Between a dividing head's worm shaft and its hand crank, something must hold the crank at its working distance and also keep a loose sleeve from creeping off the shaft. The shaft steps from 16.96 to 13.96 mm at a shoulder with a 0.5 mm chamfer, and the crank's back belongs 7.9 mm outward of that shoulder; the crank is a 21 mm wide bar with a 10 mm slot, clamped endways by an M6 screw. The sleeve, 21.96 mm outside, turns on the larger diameter and ends 0.1 mm short of the shoulder, while the crank handle's nose can come within 21 mm of the axis. Oil and coolant are present, and 400 pieces a year are wanted.

I make this a plain ring, turned from free-cutting steel bar and blackened. Its length of 7.9 mm sets the crank's distance, and the reamed 14 mm bore centres it on the 13.96 mm shaft.

The outside diameter does two jobs. The shaft's shoulder is only about 16 mm across inside its chamfer, so by itself it would support 3 mm of the crank on each side of the 10 mm slot. At 23 mm the ring backs the full 21 mm width. It also overlaps the end of the 21.96 mm sleeve and keeps it on the shaft. Because the ring is clamped against the shoulder, the sleeve retains its 0.1 mm gap and turns freely however hard the crank screw is tightened.

The handle's nose still passes well outside. Both outer edges have a 0.3 mm chamfer.

CAD program (CadQuery, mm):

```python
"""Crank spacer."""

import cadquery as cq

SLEEVE_END = 106
CRANK_BACK = 114
CRANK_SEAT = 14

outer = 23
inner = CRANK_SEAT
length = CRANK_BACK - SLEEVE_END - 0.1
edge = 0.3

result = (
    cq.Workplane("XY")
    .circle(outer / 2)
    .extrude(length)
    .edges("%CIRCLE")
    .chamfer(edge)
    .faces(">Z")
    .workplane()
    .hole(inner)
)
```
